Behind the sloping rod bin of a soil testing rig, the crew wants an open-topped pocket for hand tools. This part is its floor and rear wall.

Positions are given as (rearward, up) from the bin's front foot, in mm:
- Two upright side plates, 2.3 mm thick, stand 92 mm apart inside. Their rear outline runs from (292, 122) to (410, 235) and up to (402, 338), where the corner is rounded by 6 mm.
- The bin's back sheet closes the pocket in front. It rises forward at 47.5° from (305, 98).
- The load is about 5 kg of tools, dropped in by hand.
- Rain must run out, and hands reach over the rear edge.
- One per rig: 100 a year.

Floor and rear wall are one strip, 92 mm wide, with a single fold of 51°. That needs no seam where the tools land. It is DC01, laser cut and folded, 2.28 mm thick like the side plates, so both sides of each weld heat alike.

The strip follows the side plates' outline, but its outer face lies about 3 mm inside their edges. That leaves a ledge for a fillet weld from outside.

The floor leg is 163 mm long and slopes down toward the bin's back sheet. It ends about 4 mm short of that sheet, and this slit is the drain: water collects there and tools can't pass.

The rear leg rises 93 mm and stops 8 mm below the side plates' top corner, below their rounding. As cut, its top edge would be sharp to the hands that reach over it. Both corners of that edge are therefore broken by 0.3 mm with a file while the strip is still flat, before it is folded and the bin is painted. The program draws the edge square and gives the break as a note.

CAD program (CadQuery, mm):

```python
"""Bin pocket."""

import cadquery as cq

TRAY_T = 2.28
BIN_GAP = 92
BIN_POCKET = [(292, 122), (410, 235), (402, 338), (202, 342), (202, 214)]

points = [(y - 4, z + k) for (y, z), k in zip(BIN_POCKET, (2, 2, -8))]


def folded(points, t):
    """The two faces, as sharp corners, of a sheet of thickness t whose middle runs through the points."""
    line = [cq.Vector(*p) for p in points]
    ways = [(b - a).normalized() for a, b in zip(line, line[1:])]
    left, right = [], []
    for p, a, b in zip(line, [ways[0], *ways], [*ways, ways[-1]]):
        across = cq.Vector(-a.y - b.y, a.x + b.x) * (t / 2 / (1 + a.dot(b)))
        left.append((p.x + across.x, p.y + across.y))
        right.append((p.x - across.x, p.y - across.y))
    return left, right


inside, outside = folded(points, TRAY_T)

result = (
    cq.Workplane("XY")
    .polyline(inside + outside[::-1])
    .close()
    .extrude(BIN_GAP)  # the rear leg's top edge is drawn square: break both its corners by 0.3 before folding and painting
    .edges(cq.selectors.NearestToPointSelector((*inside[1], BIN_GAP / 2)))
    .fillet(TRAY_T)
    .edges(cq.selectors.NearestToPointSelector((*outside[1], BIN_GAP / 2)))
    .fillet(2 * TRAY_T)
)
```
